This is the outer length of a long coal rake, from its knee to its blade. The rake is a steel weldment.

The datum is the outer face of the knee plate, which is 70 mm high, 60 mm wide and 12 mm thick. On its other side ends a box beam of the same outline, with 3 mm walls. Your part leaves the plate upward at 19° to that beam. The blade's seat, a 12 mm steel plate 50 mm high, is welded across your far end, square to it, 1,158 mm from the datum along your centre line. A 14 mm strut lands on your top face, 34 mm from the datum.

A snagged blade pulls sideways with 600 N, 18 mm beyond your end. The whole rake hangs on a robot's wrist, so keep it light. It works in wet coal. Make five a year.

Sideways pull rules: at the knee it bends the part with 600 N × 1.18 m = 0.71 kNm. A box tube resists that with little weight. It is sawn from S355, which welds to the plates at both ends, and painted with the rake.

The tube is 60 mm wide, as wide as the beam behind the knee plate. The side walls of both then stand in line, so the load passes straight through the plate instead of bending it. With 3 mm walls the sideways section modulus is about 10,300 mm³, which gives 69 MPa.

Its height is 50 mm, equal to the blade's seat. Cut at the angle, that becomes 53 mm on a plate 70 mm high, and leaves room for a weld above and below.

One end is mitred at 19°, so the knee plate can stay square to the first beam. The other is cut square for the seat. It is 1,158 mm long on its centre line, and weighs under 6 kg.

The model, in OpenSCAD:

```openscad
// Reach beam: z runs along its centre line from the knee plate's outer face to the blade's seat, and its top face looks toward +x.

$fn = 96;

BEAM = [70, 60, 3];
KNEE_ANGLE = 19;
REACH_BEAM = [50, BEAM[1], BEAM[2]];  // the side walls of both beams are in line across the knee plate
REACH_L = 1158;

w = REACH_BEAM[0];
h = REACH_BEAM[1];
wall = REACH_BEAM[2];
eps = 0.01;

module rounded_rectangle(w, h, r) {
    offset(r = r)
        square([w - 2 * r, h - 2 * r], center = true);
}

// removes everything below a plane through the centre line at z = 0
module mitre_end(angle) {
    difference() {
        children();
        rotate([0, -angle, 0])
            translate([-w, -h, -2 * w])
                cube([2 * w, 2 * h, 2 * w]);
    }
}

module tube(length) {
    difference() {
        linear_extrude(length)
            rounded_rectangle(w, h, 1.5 * wall);
        translate([0, 0, -eps])
            linear_extrude(length + 2 * eps)
                rounded_rectangle(w - 2 * wall, h - 2 * wall, 0.5 * wall);
    }
}

mitre_end(KNEE_ANGLE)
    translate([0, 0, -w])
        tube(REACH_L + w);
```
